- Holds a prosthetic hand of about 240 g above a clinic's display tray; it is pulled out by hand before the prosthesis is worn.
- Below: an upright peg on the tray, 13 mm across and 40 mm high.
- Above: a 6.6 mm blind socket in the hand's plate. Its roof is 1.8 mm below the top of the plate, and the foam round its mouth is 7.7 mm below the top. Plate and foam are arched across the hand, with a radius of 150 mm at the plate's back, so 8 mm to either side the foam is 7.9 mm below the top.
- The closed wrist strap and buckle hang 48 mm below the top of the plate and must clear the tray.
- Dry indoor use, 100 a year. It must not scratch the plate or mark the foam.

The load is small, so the neighbours set the shape. The post lifts the top of the plate to 55 mm, which leaves 7 mm under the buckle.

A 6.5 mm spigot enters the 6.6 mm socket with 0.05 mm all round, a sliding fit that still pulls out by hand. It is 6.1 mm long and reaches the socket's roof, while the 16 mm shoulder bears on the foam.

The fit is close because the spigot has to keep the hand from leaning. With the steel fingers stretched out, the hand's weight lies about 50 mm ahead of the post, and only 3.4 mm of the spigot stands in nylon. On a 6 mm spigot the hand would lean forward by 10° or more before the spigot jams. At 6.5 mm the play is 0.1 mm over the 2.9 mm below the chamfer, which holds the lean in the socket to about 2°. Printed nylon can be 0.2 mm or more off size, so I have asked the plate's designer to have the socket printed at 6.2 mm and reamed to 6.6 mm after painting. The peg's 1 mm of play in the bore, over its 40 mm, adds 1.4°, so the hand leans by about 3.5° in all.

The 14 mm bore is 43 mm deep and slips over the peg with room to spare. It leaves a 1 mm wall, ample for 240 g. Without the peg, so narrow a foot would let the hand tip over.

Everything is round about one axis, so I turn it from polypropylene bar, which is soft enough not to scratch the nylon. The spigot's end and the foot have 0.5 mm chamfers.

The part in CadQuery (millimetres):

```python
"""Display post. It stands on the tray at z = 0; the top of the plate is at CROWN_Z, and SOCKET_TOP is measured from there."""

import math
import cadquery as cq

DRILL_CONE = 0.6  # the depth of a drill's point, over its radius
CROWN_Z = 55
ARCH_R = 150
PLATE_T = 5.2
LINER_T = 2.5
POST_D = 16
POST_CHAMFER = 0.5
SPIGOT_D = 6.5  # slides in the plate's socket, which is reamed to 6.6
SOCKET_TOP = -1.8
POST_BORE = 14
POST_BORE_L = 43
POST_TOP = CROWN_Z - ARCH_R + math.sqrt((ARCH_R - PLATE_T - LINER_T) ** 2 - (POST_D / 2) ** 2)

spigot = cq.Workplane("XY").circle(SPIGOT_D / 2).extrude(CROWN_Z + SOCKET_TOP)

bore = (
    cq.Workplane("XZ")
    .polyline([
        (0, 0),
        (POST_BORE / 2, 0),
        (POST_BORE / 2, POST_BORE_L),
        (0, POST_BORE_L + DRILL_CONE * POST_BORE / 2),
    ])
    .close()
    .revolve(360, (0, 0, 0), (0, 1, 0))
)

post = (
    cq.Workplane("XY")
    .circle(POST_D / 2)
    .extrude(POST_TOP)
    .union(spigot)
    .faces("<Z or >Z")
    .edges()
    .chamfer(POST_CHAMFER)
    .cut(bore)
)

result = post
```
